- Closes the air space behind a small loudspeaker airtight, holds the speaker in place, and locates a battery on its other side.
- Datum in mm: x from centre, y behind the body's seam, z above the desk.
- Housing at y 31: inside 44.4 wide, from z 24.4 to 70.3, corners 13.5.
- Its bosses end at y 31, at x, z (±12, 67) and (±16.5, 30.5), for 2.2 x 6.5 screws with 4.2 heads.
- Speaker: centre z 47, 40 across; rim from y 33.4 to 35.4, magnet back to y 17.4. Foam at its face pushes it toward the cup.
- Battery: 50 x 34 x 10, 38 g, centre z 48, lying flat against the cup at y 15.6.
- Two 1.1 mm leads must come out.
- Indoors; 100,000 a year.

Depth is what is short here. The floor is 1.5 mm thick from y 15.6, which leaves 0.3 mm behind the magnet. The rest is a tub of injection-moulded ABS with 1.5 mm walls, drawn from its mouth.

The mouth is 44.1 x 45.2 mm. It leaves a gap of 0.12 mm to the housing, and 0.5 mm on top to make room for the gate. Sealant fills the gap, and also the two 1.2 mm lead holes.

Eight ribs, 1 mm thick at their tips, stand up to y 33.4 and press the speaker's rim against its foam. Webs tie them to the wall. Four flutes, 5.2 mm wide, let the screw heads and the driver bit reach the mouth from outside. Each screw goes straight into its boss, which closes the hole.

On the battery's side, three short walls 7 mm high hold it above and below with 0.3 mm of play.

The model, in build123d:

```python
"""Speaker cup. Closes the housing behind the driver to a sealed box, clamps the driver's rim with eight ribs, and carries the cell."""

import math
from build123d import *

HANDS = (1, -1)  # the +x side, then the -x side
DRAFT = 1.0
POST_DRAFT = 0.8
SLOPE = math.tan(math.radians(DRAFT))
WALL = 2.2
CLEAR = 2.5
SHOULDER_Z = 73
PACK = (50.4, 52, 47.4, 41)  # width, height, z of its middle, depth
PACK_CORNER = 16.5
PACK_DRAFT = 1.5
DRIVER_Z = 47
DRIVER_Y = 35.4
DRIVER_RIM = 2
CUP_Y, CUP_MOUTH, CUP_WALL, CUP_GAP, CUP_TOP_GAP = 15.6, 31, 1.5, 0.12, 0.5  # sealant fills the gap round its mouth, which is wider on top for its gate
CUP_FLUTE, CUP_RIB = 5.2, (5, 17.9, 1)  # room for a screw's head; the ribs that clamp the driver: how far off the middle, from what radius, thickness
CUP_LEAD_HOLES, CUP_LEAD_HOLE = [(hand * 1.2, 27.6) for hand in HANDS], 1.2  # closed with the same sealant
CRADLE, CRADLE_HIGH, CELL_PLAY = [(0, 1, 14), (7, -1, 7), (-7, -1, 7)], 7, 0.3  # the walls above and below the cell: x, side, width
CUP_SCREWS = [(hand * x, DRIVER_Z + z) for x, z in ((12, 20), (16.5, -16.5)) for hand in HANDS]
CELL = (50, 34, 10)
CELL_Z = 48


def across(y, x=0.0, z=0.0):
    """A sketch plane square to the pull, in which x and y are the datum's x and z."""
    return Plane((x, y, z), x_dir=(1, 0, 0), z_dir=(0, -1, 0))


def post(x, z, tip, root, d, draft=POST_DRAFT):
    """A round post or hole along y: d across at its tip, and wider toward its root."""
    plane, high = Plane((x, tip, z), x_dir=(0, 0, 1), z_dir=(0, root - tip, 0)), abs(root - tip)
    if not draft:
        return Solid.make_cylinder(d / 2, high, plane)
    return Solid.make_cone(d / 2, d / 2 + high * math.tan(math.radians(draft)), high, plane)


def rib(x, z, tip, root, long, thick, turn=0.0, draft=POST_DRAFT):
    """A rib or notch along y: long x thick at its tip, and wider toward its root."""
    more = 2 * abs(root - tip) * math.tan(math.radians(draft))
    return Solid.make_loft([across(y, x, z) * Wire.make_rect(long + k, thick + k).rotate(Axis.Z, turn) for y, k in ((tip, 0), (root, more))], ruled=True)


def cup_body(wall=0.0):
    """The housing's inside, from the cup's mouth forward, with a flute for each screw; less a wall all round."""
    inset = WALL + CUP_GAP + CUP_MOUTH * math.tan(math.radians(PACK_DRAFT))
    low, high = PACK[2] - PACK[1] / 2 + inset, SHOULDER_Z - WALL - CUP_TOP_GAP - CUP_MOUTH * SLOPE
    with BuildPart() as body:
        with BuildSketch(across(CUP_MOUTH, 0, (low + high) / 2)):
            RectangleRounded(PACK[0] - 2 * (inset + wall), high - low - 2 * wall, PACK_CORNER - inset - wall)
        extrude(amount=CUP_MOUTH - CUP_Y - wall, taper=DRAFT)
        for x, z in CUP_SCREWS:
            with BuildSketch(across(CUP_MOUTH - CUP_WALL + 1.5 * wall)):
                SlotCenterPoint((x * 1.2, DRIVER_Z + (z - DRIVER_Z) * 1.2), (x, z), CUP_FLUTE + 2 * wall)
            extrude(amount=CUP_MOUTH - CUP_Y + 1, taper=-DRAFT, mode=Mode.SUBTRACT)
    return body.part


aside, inner, thick = CUP_RIB
with BuildPart() as cup:
    add(cup_body())
    add(cup_body(CUP_WALL), mode=Mode.SUBTRACT)
    for turn in range(0, 360, 90):
        for way in (1, -1):
            middle = Vector(inner + 1.8, way * aside).rotate(Axis.Z, turn)
            add(rib(middle.X, DRIVER_Z + middle.Y, DRIVER_Y - DRIVER_RIM, CUP_Y + 1, 3.6, thick, turn, DRAFT / 2))
            web = Vector(inner + 3.4, way * aside).rotate(Axis.Z, turn)
            add(rib(web.X, DRIVER_Z + web.Y, CUP_MOUTH - 0.3, CUP_Y + 1, 2, thick, turn, DRAFT / 2) & cup_body(CUP_WALL / 2))
    add([rib(x, CELL_Z + way * (CELL[1] / 2 + CELL_PLAY + CUP_WALL / 2), CUP_Y - CRADLE_HIGH, CUP_Y + 0.5, wide, CUP_WALL - 0.2) for x, way, wide in CRADLE])
    add([post(x, z, CUP_MOUTH - CUP_WALL - 1, CUP_MOUTH, CLEAR, 0) for x, z in CUP_SCREWS], mode=Mode.SUBTRACT)
    add([post(x, z, CUP_Y, CUP_Y + CUP_WALL + 1, CUP_LEAD_HOLE, 0) for x, z in CUP_LEAD_HOLES], mode=Mode.SUBTRACT)

result = cup.part
```
